- An upright wall in the welded inner frame of a driverless truck. It carries one suspension pivot and one edge of the lift deck.
- Datum: floor midway between the drive wheels; x forward, y left, z up.
- Below: a 6 mm floor plate, top at z 30, with slots of 30.4 x 6.4 at x ±170, y -157.
- Cross walls meet its inner face at both ends. The frame is 490 long, and this wall's outer face is at y -160.
- Pivot cartridge on the outer face: axis at x -120, z 85; 54 mm spigot; four M6 on a 72 mm circle. It brings up to 3.5 kN, acting 92 mm outboard.
- Above: the deck's underside at z 148, held by M6 screws at x ±95 and ±220 and an 8 mm dowel at x -160, all at y -176. The deck must lie flat after welding.
- Gears hang from the deck, come down with it and turn inside, out to y -149.
- Indoors; 300 a year.

The pivot load tries to bend the wall with 3.5 kN x 92 mm = 322 N m, so the wall needs support at its top as well as its foot. One piece of 6 mm S235, laser cut and folded, gives both: the foot is welded to the floor plate and a 25 mm lip is screwed to the deck.

The lip points outward because the gears must come down past it, only 5 mm inside the wall. It is folded 1 mm too high and milled to z 148 after welding, which removes the distortion and leaves 5 mm for the M6 threads and the dowel.

The 54 mm pivot seat is laser cut to 50 mm and bored to size only after welding, because the foot's weld runs 28 mm below its edge and would pull a finished seat out of round and out of line. Its four M6 holes are drilled and tapped in the same setting. The seat has a 0.5 mm lead-in for the spigot. Two tabs reach 5 mm into the 6 mm floor plate, so they locate the wall without standing out underneath.

The model, in build123d:

```python
"""Right side plate."""

from build123d import *

BASE_Z = 24
BASE_T = 6
FLOOR_Z = BASE_Z + BASE_T
WALL_X, WALL_Y, WALL_T, WALL_LIP = 245, 160, 6, 25  # outer faces of the inner frame
FACE_STOCK = 1  # their tops are milled flat after welding
DOWEL, DOWEL_X = (8, 12), -160  # ISO 2338 pins; two locate the deck
TAB_L = 30
TAB_DEEP = 5
SIDE_TAB_X = 170
PIVOT_X = -120
PIVOT_Z = 85
SLEEVE_PILOT = 54
SLEEVE_PCD = 72
DECK_Z = 148
DECK_SCREW_XS = (-220, -95, 95, 220)
DECK_SCREW_INSET = 9
HIGH = (Align.CENTER, Align.CENTER, Align.MAX)
LEAD_IN = 0.5  # the chamfer at the mouth of a seat


def frame(origin, z_dir, x_dir):
    return Plane(origin, x_dir=x_dir, z_dir=z_dir).location


def bent_section(plane, points, thickness, radius):
    """Sheet along a line of corners, its thickness to the left; radius is the inner bend radius."""
    spots = [Vector(p) for p in points]
    lefts = [Vector(a.Y - b.Y, b.X - a.X).normalized() for a, b in zip(spots, spots[1:])]
    mitres = [lefts[0], *((a + b) / (1 + a.dot(b)) for a, b in zip(lefts, lefts[1:])), lefts[-1]]
    backs = [s + m * thickness for s, m in zip(spots, mitres)]
    with BuildSketch(plane) as section:
        with BuildLine():
            Polyline(*spots, *backs[::-1], close=True)
        make_face()
        for k in range(1, len(spots) - 1):
            outer, inner = (spots[k], backs[k]) if lefts[k - 1].cross(lefts[k]).Z > 0 else (backs[k], spots[k])
            fillet(section.vertices().sort_by_distance(outer)[0], radius + thickness)
            fillet(section.vertices().sort_by_distance(inner)[0], radius)
    return section.sketch


def mouths(builder, plane, *diameters):
    """The edges of a piece's seats of these diameters that lie in a plane."""
    return [edge for edge in builder.edges().filter_by(GeomType.CIRCLE)
            if abs(plane.to_local_coords(edge.arc_center).Z) < 0.01 and any(abs(2 * edge.radius - d) < 0.01 for d in diameters)]


PIVOTS = [frame((PIVOT_X, side * WALL_Y, PIVOT_Z), (0, side, 0), (-1, 0, 0)) for side in (1, -1)]
PIVOTS.append(frame((WALL_X, 0, PIVOT_Z), (1, 0, 0), (0, 1, 0)))
LIP_Y = WALL_Y + WALL_LIP - DECK_SCREW_INSET


def pivot_seat():
    """The holes in a chassis plate for one pivot cartridge."""
    with BuildSketch() as seat:
        Circle(SLEEVE_PILOT / 2)
        with PolarLocations(SLEEVE_PCD / 2, 4, 45):
            Circle(3)
    return seat.sketch


LIP_Z = DECK_Z + FACE_STOCK - WALL_T  # the underside of the bent lips


def side_blank():
    """The left side plate as it is welded in, except that its pivot holes are drawn as finished after welding."""
    with BuildPart() as blank:
        extrude(bent_section(Plane.YZ, [(WALL_Y, FLOOR_Z), (WALL_Y, LIP_Z), (WALL_Y + WALL_LIP, LIP_Z)], WALL_T, WALL_T), WALL_X, both=True)
        with Locations(*[(x, WALL_Y - WALL_T / 2, FLOOR_Z) for x in (SIDE_TAB_X, -SIDE_TAB_X)]):
            Box(TAB_L, WALL_T, TAB_DEEP, align=HIGH)
        extrude(PIVOTS[0] * pivot_seat(), -WALL_T, mode=Mode.SUBTRACT)
    return blank.part


def side_plate():
    with BuildPart() as plate:
        add(side_blank())
        split(bisect_by=Plane.XY.offset(DECK_Z), keep=Keep.BOTTOM)
        chamfer(mouths(plate, Plane(PIVOTS[0]), SLEEVE_PILOT), LEAD_IN)
        with Locations(*[(x, LIP_Y, DECK_Z) for x in DECK_SCREW_XS]):
            Hole(3, WALL_T)
        with Locations((DOWEL_X, LIP_Y, DECK_Z)):
            Hole(DOWEL[0] / 2, WALL_T)
    return plate.part


result = mirror(side_plate(), Plane.XZ)
```
